- Stays on a robot arm's tool flange, so that a gripper can be swapped without touching the flange's screws.
- Flange, ISO 9409-1-50-4-M6: 63 across, recess 31.5 and 6.2 deep, four M6 on a 50 circle, one 6 mm dowel on the same circle midway between two screws. The flange's bore is open and leads into the wrist.
- Gripper: a plastic cup with a 63.3 bore slips over the adapter, its floor 11 above the flange. Three M4 screws enter from the side, 6 above the flange. The dowel reaches on into the cup's floor.
- Payload 5 kg; wrist torque up to 36 N m.
- Dust and rain must stay out of the wrist.
- One per arm, 12 a year.

A disc between flange and cup does the job: 63 mm across and 11 high, turned from 6061 bar. Spigot and rim come from the lathe together, so the gripper runs true to the flange.

- The spigot is 31.44 across and 4 deep; it centres in the recess without reaching its floor. The disc has no bore, so it shuts the wrist against dust. Rain needs more: the faces meet metal on metal, and water would creep between them and through the 0.03 mm gap round the spigot. So before the disc is screwed on, a 1 mm bead of non-setting sealant goes all round the root of the spigot, where it stops water from the rim and from the screw holes alike. The chamfer at the recess's mouth gives it room, and the screws squeeze out the rest. A disc that has been off gets a fresh bead.
- The four M6 heads sink 6.5 mm and leave the cup's floor a flat seat. 4.5 mm of metal stays under them. At 8 kN each they hold 4 x 8,000 x 0.15 x 0.025 = 120 N m, against 36.
- The dowel's hole goes right through, so one pin clocks both flange and gripper.
- Three M4 threads enter the rim at 0, 90 and 180°. The fourth quarter stays free, because a thread there would run into the dowel. They are 9 deep, over two diameters.

The disc is anodised.

The part in FreeCAD (millimetres):

```python
"""Tool adapter. ISO 9409-1-50-4-M6. It stays on the flange and shuts its bore; the gripper comes off it whole, by three screws from the side."""

import math
import FreeCAD as App
import Part
from FreeCAD import Vector

ADAPTER = dict(d=63, h=11, angles=(0, 90, 180))  # between the tool flange and the gripper
ADAPTER_PIN = (0, -25)
PITCH = {3: 0.5, 4: 0.7, 5: 0.8, 6: 1, 8: 1.25}
CLEAR = {3: 3.4, 4: 4.5, 5: 5.5, 6: 6.6, 8: 9}
CAP_HEAD = {3: 5.5, 4: 7, 5: 8.5, 6: 10, 8: 13}
Z = Vector(0, 0, 1)


def polar(r, angle):
    return r * math.cos(math.radians(angle)), r * math.sin(math.radians(angle))


def level(points, z):
    """Places on a level face: a point and the direction out of the face."""
    return [(Vector(x, y, z), Z) for x, y in points]


def circle(pcd, n, z, start=0):
    return level([polar(pcd / 2, start + k * 360 / n) for k in range(n)], z)


def radial(r, z, angles):
    return [(Vector(*polar(r, a), z), Vector(*polar(1, a), 0)) for a in angles]


def drilled(shape, places, d, depth):
    for point, normal in places:
        shape = shape.cut(Part.makeCylinder(d / 2, depth, point, normal * -1))
    return shape


def tapped(shape, places, m, depth):
    """Blind threads, drilled three pitches deeper."""
    shape = drilled(shape, places, m, depth)
    return drilled(shape, places, round(m - PITCH[m], 1), depth + 3 * PITCH[m])


def counterbored(shape, places, m, depth, sink):
    shape = drilled(shape, places, CLEAR[m], depth)
    return drilled(shape, places, math.ceil(CAP_HEAD[m] + 0.5), sink)


def cup_screws(r):
    return radial(r, ADAPTER["h"] / 2 + 0.5, ADAPTER["angles"])


r, h = ADAPTER["d"] / 2, ADAPTER["h"]
adapter = Part.makeCylinder(r, h - 0.4).multiFuse([
    Part.makeCone(r, r - 0.4, 0.4, Vector(0, 0, h - 0.4)),
    Part.makeCylinder(15.72, 3.5, Vector(0, 0, -3.5)),  # a bead of sealant round the spigot's root keeps rain out
    Part.makeCone(15.2, 15.72, 0.5, Vector(0, 0, -4)),
]).removeSplitter()
adapter = counterbored(adapter, circle(50, 4, h, start=45), 6, h, 6.5)
adapter = drilled(adapter, level([ADAPTER_PIN], h), 6, h)
adapter = tapped(adapter, cup_screws(r), 4, 9)

result = adapter
Part.show(result)
```
